Each front caster of our tow tractor hangs on a sprung arm. After 8° of travel something solid must catch the arm, before the spring is overloaded. Sizes run from the centre plane and the floor.

- Inboard is a vertical frame plate; its outer face is at 232.7 mm, its lower edge at 250, and an opening in it begins at 305.
- Outboard is a 6.35 mm horizontal ledge; its inner edge is at 359.5 mm and its top at 250.
- The arm's flat top spans 239 to 337 mm. At 8° it reaches a height of 243.65 mm at 117 mm ahead of the pivot. Catch it there.

When the tractor reverses, the wheel then bears 237 mm ahead of the pivot. It may carry 6.1 kN, and the spring takes 600 N m, so the stop sees (6.1 x 237 - 600) / 117 = 7.2 kN; allow double for jolts. Both neighbours are weldable steel. 400 a year.

A short beam across the gap takes the blow into both neighbours. I cut it from 12.7 mm S235 plate by laser and weld it in on edge, where it is stiffest. It needs no bending or machining.

The lower edge lies at 243.65 mm and runs straight from the frame plate almost to the ledge, so the arm's whole flat top meets it. At the outer end the profile steps up to 250 mm and lies 28 mm over the ledge. The load therefore pulls on the welds there, and a 0.5 mm gap at the step lets the piece drop in.

The top slopes from 292 mm inboard to 268 outboard. At midspan the beam is about 38.5 mm deep. With 14.4 kN there, the moment is 14.4 x 127 / 4 = 457 N m; over 3,140 mm³ that makes about 146 MPa, below the steel's 235.

CAD program (CadQuery, mm):

```python
"""Caster stop. It spans from the frame plate to the ledge; the arm's whole flat top meets its lower front edge.
x runs from the centre plane and z from the floor. y = 0 is the middle of the thickness; the front face, at y = 6.35, stands 117 ahead of the pivot."""

import cadquery as cq

T6 = 6.35
T10 = 9.53
T13 = 12.7
HALF = 413
INNER = HALF - T10
BUMPER_TOP = 250
LEDGE_WIDTH = 44
WEB_X = 220

BUMP_Z = BUMPER_TOP - T6

web, ledge = WEB_X + T13, INNER - LEDGE_WIDTH
stop = (
    cq.Workplane("XZ")
    .polyline([
        (web, BUMP_Z),
        (ledge - 0.5, BUMP_Z),
        (ledge - 0.5, BUMPER_TOP),
        (ledge + 28, BUMPER_TOP),
        (ledge + 28, BUMPER_TOP + 18),
        (web, BUMPER_TOP + 42),
    ])
    .close()
    .extrude(T13 / 2, both=True)
    .edges("|Y").edges(">X").edges(">Z")
    .fillet(6)
)

result = stop
```
